Design the lower closure of a translucent blue hobby servo, under a frame 20 x 8.4 mm outside and 19 x 7.4 mm inside; 200,000 a year are needed and it may be 6 mm deep. Depths count down from the middle of the seam. It must keep three things from working loose in vibration: a 6 mm motor at x = 6.3, whose end is at 3.9 and whose solder lugs at y = ±1.8 reach 4.4; an 11 x 7.1 mm circuit board centred at x = -2.5, underside at 2.9, with 1.1 mm wide edge notches at x = -5.8; and a 6.2 mm potentiometer at x = -5.8, whose back is 3.1 mm above the seam. Three lead cores of 0.8 mm leave side by side at the -x end, centred 3.3 deep; a tongue of the frame, 2.67 mm wide at the seam and 2.34 mm at its tip, comes down over them to 3.1 deep and squeezes them by 0.2 mm. Four 1 mm screws with heads 1.75 mm wide and 0.7 mm high enter from below at (±9.05, ±3.25).

The motor's lugs set the depth. They reach 4.4 mm, so the floor lies at 4.5 mm and the base at 5.0 mm. At the ends, where the screws are, the base steps back to 4.6 mm; the heads then stand only 0.3 mm proud.

PA6 suits walls of 0.5 mm and a translucent tint. The part is injection moulded with a pin gate in the middle of the base, and everything inside draws toward the seam.

Each loose unit gets its own backing. A rib between the motor's lugs ends 0.12 mm from the motor. Four ledges lie 0.12 mm under the board. Two posts, 0.9 mm wide, pass the board's notches and stand 3.05 mm above the seam, 0.05 mm behind the potentiometer. None of them presses in normal use, so the cover closes on its seam and not on the contents.

Two 0.7 mm lips beside the motor locate the cover across the frame. The lead's notch is 3.7 mm deep and narrows to 2.52 mm, just over three cores.

The part in CadQuery (millimetres):

```python
"""Bottom cover. Origin: the middle of the lower seam; it is built base up."""

import math
import cadquery as cq

LENGTH = 20.0
WIDTH = 8.4
WALL, DRAFT, STEEP_DRAFT, SPIGOT_DRAFT = 0.5, 0.5, 1.0, 5.0
BASE_Z = 0.3
BOTTOM_H = 5.0
MIDDLE_H = 7.8
LOWER_SEAM = BASE_Z + BOTTOM_H
ROOM_L, ROOM_W = LENGTH - 2 * WALL, WIDTH - 2 * WALL
FIT = 0.12
END_PLAY = 0.05
LEAD_IN = 0.15
SCREW_D = 1.0
SCREW_HEAD_H = 0.7
SCREW_INSET = 0.95
SCREW_CLEAR_D = SCREW_D + FIT
BOSS_R = 1.0
SCREW_PLACES = [(sx * (LENGTH / 2 - SCREW_INSET), sy * (WIDTH / 2 - SCREW_INSET)) for sx in (-1, 1) for sy in (-1, 1)]
MOTOR_CENTRES, GEAR_CENTRES = 3.5, 4.3
OUTPUT_X = -5.8
PIN_B_X = OUTPUT_X + GEAR_CENTRES
PIN_A_X = PIN_B_X + GEAR_CENTRES
MOTOR_X = PIN_A_X + MOTOR_CENTRES
DECK_TOP = -0.7
DECK_T = 0.8
MOTOR_L = 10.0
MOTOR_Z = -1.7
POT_H = 3.2
POT_Z = DECK_TOP - DECK_T
PEG_X = 1.8
FINGERS = [(-7.3, 0.8, 0.65), (PEG_X, 1.4, 0.9)]
BOTTOM_CORNER_R, BOTTOM_EDGE_R, PAD_L, PAD_CORNER_R, PAD_EDGE_R = 0.95, 0.2, 16.2, 0.8, 0.4
PAD_SLOPE, LIP_X, LIP_T, LIP_H, NOTCH_DRAFT, MOTOR_REST_L = 20, (3.4, 7.6), 0.42, 0.7, 3, 1.6
POST_W, POST_REACH = 0.9, 1.3
BOARD_Z = 2.4
CORE_D = 0.8
LEAD_Z = BOARD_Z - CORE_D / 2
NOTCH_W, NOTCH_DEPTH = 3 * CORE_D + FIT, LOWER_SEAM - LEAD_Z + CORE_D / 2


def lean(height, degrees=DRAFT):
    """How far a drafted wall moves over its height."""
    return height * math.tan(math.radians(degrees))


def level(z):
    return cq.Workplane("XY", origin=(0, 0, z))


def rounded(length, width, radius):
    return cq.Sketch().rect(length, width).vertices().fillet(radius)


def fingers(past=0.0):
    """The plan of the four ledges under the board; they end that far past the inside of the walls."""
    plan = cq.Sketch()
    for x, width, reach in FINGERS:
        y = (ROOM_W + past - reach) / 2
        plan = plan.push([(x, y), (x, -y)]).rect(width, reach + past).reset()
    return plan


def post_plan(z, inset, outer):
    """A round-nosed post under the potentiometer, out to that y."""
    nose = ROOM_W / 2 - POST_REACH + POST_W / 2
    r = POST_W / 2 - inset
    return (
        level(z)
        .moveTo(OUTPUT_X - r, outer)
        .lineTo(OUTPUT_X - r, nose)
        .threePointArc((OUTPUT_X, nose - r), (OUTPUT_X + r, nose))
        .lineTo(OUTPUT_X + r, outer)
        .close()
    )


def board_room():
    """The inside of the middle case and of the bottom cover at their seam, between the screw bosses."""
    return cq.Sketch().rect(ROOM_L, ROOM_W).push(SCREW_PLACES).circle(BOSS_R, mode="s").reset().clean()


def notch_outline(depth):
    """The lead's notch, from the lower seam to that depth: u across the case, v toward the base."""
    mouth = NOTCH_W / 2 + lean(NOTCH_DEPTH, NOTCH_DRAFT)
    foot = mouth - lean(depth, NOTCH_DRAFT)
    return [(-mouth, 0), (mouth, 0), (foot, depth), (-foot, depth)]


seat_h = LOWER_SEAM - SCREW_HEAD_H
floor, pad_floor, ledge = seat_h - WALL, BOTTOM_H - WALL, LOWER_SEAM - BOARD_Z + FIT

cover = (
    level(0)
    .placeSketch(rounded(LENGTH, WIDTH, BOTTOM_CORNER_R))
    .extrude(seat_h, taper=DRAFT)
    .faces(">Z").edges().fillet(BOTTOM_EDGE_R)
)

# The base stands out between the screw heads
pad = (
    level(0)
    .placeSketch(rounded(PAD_L, WIDTH, PAD_CORNER_R))
    .extrude(BOTTOM_H, taper=DRAFT)
    .faces(">Z").edges().fillet(PAD_EDGE_R)
)
cover = cover.union(pad)

cover = cover.cut(level(0).placeSketch(board_room()).extrude(floor, taper=DRAFT))
rim = cover.faces("<Z").val().innerWires()[0]
cover = cover.newObject(rim.Edges()).chamfer(LEAD_IN)
cover = cover.cut(
    level(floor)
    .placeSketch(rounded(PAD_L - 3 * WALL, ROOM_W - WALL, PAD_EDGE_R))
    .extrude(pad_floor - floor, taper=PAD_SLOPE)
)

# Ledges under the board, lips that enter the middle case on both sides of the motor,
# and two posts that pass the board's notches and stand behind the potentiometer
cover = cover.union(
    level(pad_floor).placeSketch(fingers(past=WALL / 2)).extrude(ledge - pad_floor, taper=STEEP_DRAFT)
)
lip_l, lip_y = LIP_X[1] - LIP_X[0], (ROOM_W - FIT) / 2 - LIP_T
inset = lean(pad_floor)
post = (
    post_plan(pad_floor, 0, (ROOM_W + WALL) / 2)
    .extrude(-pad_floor, taper=DRAFT)
    .union(
        post_plan(0, inset, (ROOM_W - FIT) / 2)
        .extrude(POT_H - POT_Z + END_PLAY - MIDDLE_H, taper=STEEP_DRAFT)
    )
)
lip = (
    level(pad_floor)
    .moveTo(LIP_X[0], lip_y)
    .rect(lip_l, LIP_T + WALL / 2, centered=False)
    .extrude(-pad_floor, taper=DRAFT)
    .union(
        level(0)
        .moveTo(LIP_X[0] + inset, lip_y + inset)
        .rect(lip_l - 2 * inset, LIP_T - inset, centered=False)
        .extrude(-LIP_H, taper=SPIGOT_DRAFT)
    )
)
for stay in (post, lip):
    cover = cover.union(stay).union(stay.mirror("XZ"))

# A rib between the motor's lugs keeps it from backing out of its seat
cover = cover.union(
    level(pad_floor)
    .moveTo(MOTOR_X - MOTOR_REST_L / 2, 0)
    .slot2D(MOTOR_REST_L + WALL, WALL)
    .extrude(MOTOR_L - MOTOR_Z - MIDDLE_H + FIT - pad_floor, taper=STEEP_DRAFT)
)

cover = cover.cut(
    cq.Workplane("YZ", origin=(-LENGTH / 2, 0, 0))
    .polyline(notch_outline(NOTCH_DEPTH))
    .close()
    .extrude(2 * WALL)
)
screw_hole = cq.Solid.makeCone(SCREW_CLEAR_D / 2 + lean(seat_h), SCREW_CLEAR_D / 2, seat_h)
cover = cover.cut(level(0).pushPoints(SCREW_PLACES).eachpoint(lambda loc: screw_hole.moved(loc)))

result = cover
```
